This plate joins a machine's table to two guide blocks and a belt; the punch can load it with 2.85 kN, pressing one block down with 5.7 kN and lifting the other, plus 500 N sideways. From the middle of its underside, the table needs M5 threads at (±60, ±13) and 5 H7 dowel holes at (0, ±13), with nothing above the top face, which may be up to 20 mm high. Below are block housings at x = ±33.5 (boss 20 x 8, M3 screws on a 25 square), anchors (boss 11 x 8 at ±68.75, M5 at (±71, ±8.5)) and end blocks (boss 15 x 8 at ±88.5, M5 at (±91.5, ±8.5)) that slide 4 mm inward to tension the belt; all bosses are 1.2 high. Switch flags go on M3 threads in the long edges at x = ±53 and ±78. Yearly need: 300.

Everything is fixed from above under a flat table, so the screw heads set the thickness. An M5 head on a washer is 6 mm high. Its recess is 6.3 deep and leaves 3.7 mm of the 10 mm plate to clamp on, or 2.2 where a boss pocket cuts in below.

The plate is 200 x 40, milled from 6061-T6: top and upright holes first, then the underside. 

Six oblong pockets, 8.1 wide and 1.5 deep, locate the parts below. They are 0.3 deeper than the bosses, so only the flat faces round them bear. The outer two are 19.1 long, which gives a 15 mm boss its 4 mm of travel, and the lock screws run in slots above. M3 heads sit in 4.5 mm counterbores, and the anchors' M5 heads in 5.5 mm ones.

CAD program (build123d, mm):

```python
"""Carriage plate."""

import math
from build123d import *

EDGE = 0.3
PITCH = {3: 0.5, 4: 0.7, 5: 0.8}
CLEAR = {3: 3.4, 4: 4.5, 5: 5.5}
CBORE = {3: 6, 5: 10}
WASHER_D = 10
BLOCK_X = 33.5
BLOCK_SQUARE = 25
PLATE_L = 200
PLATE_W = 40
PLATE_T = 10
PLATE_R = 0.5
BLOCK_CBORE_D = 8
BLOCK_CBORE_H = 4.5
TABLE_X, TABLE_Y, DOWEL_D = 60, 13, 5                               # 4 x M5 and 2 x 5 H7 for the table
FLAG_X, FLAG_THREAD, FLAG_DRILL = (53, 78), 4.5, 6                  # M3 for switch flags
LOCK_Y = 8.5
LOCK_SLOT = (85, 92)
LOCK_ROOM_W, LOCK_ROOM_H = WASHER_D + 0.4, 6.3                      # for head and washer
ANCHOR_X, ANCHOR_FROM, ANCHOR_TO = 71, 62.5, 75
ANCHOR_CBORE_H = 5.5
CASE_BOSS, ANCHOR_BOSS, END_BOSS = (BLOCK_X, 20), ((ANCHOR_FROM + ANCHOR_TO) / 2, 11), (88.5, 15)
BOSS_W = 8
BOSS_POCKET_H = 1.5
BOSS_PLAY = 0.1
TAKE_UP = 4                                                         # an end block slides so far in its pocket, with its clamp still clear of the guide block
BELOW = (Align.CENTER, Align.CENTER, Align.MAX)
SIDES = (-1, 1)


def four(x, y):
    """Four places, mirrored about both axes."""
    return [(a * x, b * y) for a in SIDES for b in SIDES]


def blind_hole(plane, d, depth):
    """A drilled hole with its 118 degree point, going in against the plane's normal."""
    with BuildPart() as hole:
        with Locations(plane):
            Cylinder(d / 2, depth, align=BELOW)
        with Locations(plane.offset(-depth)):
            Cone(0, d / 2, d / 2 * math.tan(math.radians(90 - 118 / 2)), align=BELOW)
    return hole.part


def tapped_hole(plane, d, thread, drill):
    """A blind thread, and the core hole below it."""
    with BuildPart() as hole:
        add(blind_hole(plane, d - PITCH[d], drill))
        with Locations(plane):
            Cylinder(d / 2, thread, align=BELOW)
    return hole.part


BLOCK_HOLES = four(BLOCK_SQUARE / 2, BLOCK_SQUARE / 2)
BLOCK_SCREWS = [(s * BLOCK_X + x, y) for s in SIDES for x, y in BLOCK_HOLES]
ANCHOR_SCREWS = four(ANCHOR_X, LOCK_Y)
LOCK_SLOTS = four(sum(LOCK_SLOT) / 2, LOCK_Y)
TABLE_HOLES = four(TABLE_X, TABLE_Y)
DOWEL_HOLES = [(0, s * TABLE_Y) for s in SIDES]
FLAG_HOLES = [s * x for s in SIDES for x in FLAG_X]
BOSS_POCKETS = [(s * x, length + BOSS_PLAY) for s in SIDES for x, length in (CASE_BOSS, ANCHOR_BOSS, (END_BOSS[0] - TAKE_UP / 2, END_BOSS[1] + TAKE_UP))]

top = Plane.XY.offset(PLATE_T)
with BuildPart() as plate:
    with BuildSketch():
        RectangleRounded(PLATE_L, PLATE_W, PLATE_R)
    extrude(amount=PLATE_T)
    with Locations(top):
        with Locations(*BLOCK_SCREWS):
            CounterBoreHole(CLEAR[3] / 2, BLOCK_CBORE_D / 2, BLOCK_CBORE_H)
        with Locations(*ANCHOR_SCREWS):
            CounterBoreHole(CLEAR[5] / 2, CBORE[5] / 2, ANCHOR_CBORE_H)
    for width, depth in ((LOCK_ROOM_W, LOCK_ROOM_H), (CLEAR[5], PLATE_T)):
        with BuildSketch(top):
            with Locations(*LOCK_SLOTS):
                SlotCenterToCenter(LOCK_SLOT[1] - LOCK_SLOT[0], width)
        extrude(amount=-depth, mode=Mode.SUBTRACT)
    with BuildSketch():
        for x, length in BOSS_POCKETS:
            with Locations((x, 0)):
                SlotOverall(length, BOSS_W + BOSS_PLAY)
    extrude(amount=BOSS_POCKET_H, mode=Mode.SUBTRACT)
    # the outline is broken on both faces, and so is every rim so far but those of the bare screw holes underneath;
    # the holes for table, dowels and flags are cut afterwards and drawn with sharp rims
    under, over = plate.faces().sort_by(Axis.Z)[0], plate.faces().sort_by(Axis.Z)[-1]
    chamfer([*over.edges(), *[e for wire in under.wires() if len(wire.edges()) > 1 for e in wire.edges()]], EDGE)
    with Locations(top):
        with Locations(*TABLE_HOLES):
            Hole(5 / 2)
        with Locations(*DOWEL_HOLES):
            Hole(DOWEL_D / 2)
    for s in SIDES:
        for x in FLAG_HOLES:
            add(tapped_hole(Plane((x, s * PLATE_W / 2, PLATE_T / 2), z_dir=(0, s, 0)), 3, FLAG_THREAD, FLAG_DRILL), mode=Mode.SUBTRACT)

result = plate.part
```
